A robot's electronics tower has four upright 20 x 20 mm posts, centred at x ±120 and y ±100 mm. We need a shelf between them for two units:

- a router, 110 x 80 x 26 mm and 0.24 kg, with M3 threads in its base at 90 x 60, centred at y -60;
- a circuit board, 130 x 110 mm, on four M3 standoffs at 120 x 100, centred at y +50. The standoffs are clinched into 4.2 mm holes.

Each post has one cross hole for an M5 bolt, running along y, 21 mm below the shelf's top face. Cables climb past the shelf on both x sides. The robot bumps over door sills, and the shelf should also help to keep the posts square. It must go in from the side while the posts are being put up. Quantity: 100 a year.

The load is only a few newtons, so the shelf's real work is to stay flat and to tie the posts together. A flat plate would need brackets at each post. One folded tray does both jobs.

It is 2 mm aluminium 5052-H32, which folds well, laser-cut with all its holes and bent twice. The web is 218 wide, which leaves 1 mm to the posts on each side. The front and rear edges turn down 32 mm and stiffen it against bending.

The flanges run on past the web as ears, 22 high, which lie flat on the outer faces of the posts at y ±110. One M5 bolt through each ear and post sets the shelf's height without measuring. Each ear is clamped flat against its post, so friction there also resists the tower's racking along x.

The router's holes are 3.4 for screws from below. Router and board stand 15 mm apart.

The model, in CadQuery:

```python
"""Upper shelf."""

import cadquery as cq


def grid(pitches, at=(0, 0)):
    return [(at[0] + i * pitches[0] / 2, at[1] + j * pitches[1] / 2) for i in (-1, 1) for j in (-1, 1)]


def pair(pitch, at=(0, 0), across=False):
    return [(at[0], at[1] + s * pitch / 2) if across else (at[0] + s * pitch / 2, at[1]) for s in (-1, 1)]


POST, POST_X, POST_Y = 20, 120, 100  # 20 x 20 profile, slot 6
SHELF_T = 2
SHELF_DROP = 32
SHELF_SCREW = 21
ROUTER_AT = (0, -60)
ROUTER_HOLES = (90, 60)
BOARD_HOLES = (120, 100)
STANDOFF_HOLE = 4.2
CONTROL_AT = (0, 50)
CLEAR = {3: 3.4, 4: 4.5, 5: 5.5, 6: 6.6, 8: 9}  # ISO 273


def folded(thick, width):
    """A strip of sheet with both ends folded down, bent at a radius of one thickness."""
    bottom = cq.Workplane("XY", origin=(0, 0, -SHELF_DROP))
    outside = (
        bottom.box(width, 2 * (y + thick), SHELF_DROP, centered=(True, True, False))
        .edges("|X and >Z")
        .fillet(2 * thick)
    )
    inside = (
        bottom.box(width, 2 * y, SHELF_DROP - thick, centered=(True, True, False))
        .edges("|X and >Z")
        .fillet(thick)
    )
    return outside.cut(inside)


cuts = [(grid(ROUTER_HOLES, ROUTER_AT), CLEAR[3]), (grid(BOARD_HOLES, CONTROL_AT), STANDOFF_HOLE)]

y, web = POST_Y + POST / 2, 2 * POST_X - POST - 2
tray = folded(SHELF_T, web)

flange = (
    cq.Workplane("XY")
    .box(2 * POST_X + POST, SHELF_T, 2 * (SHELF_DROP - SHELF_SCREW))
    .edges("|Y")
    .fillet(3)
    .faces("<Y")
    .workplane(centerOption="CenterOfBoundBox")
    .pushPoints(pair(2 * POST_X))
    .hole(CLEAR[5])
)
for side in (-1, 1):
    tray = tray.union(flange.translate((0, side * (y + SHELF_T / 2), -SHELF_SCREW)))

for places, d in cuts:
    tray = tray.cut(cq.Workplane("XY").pushPoints(places).circle(d / 2).extrude(-SHELF_T))

result = tray
```
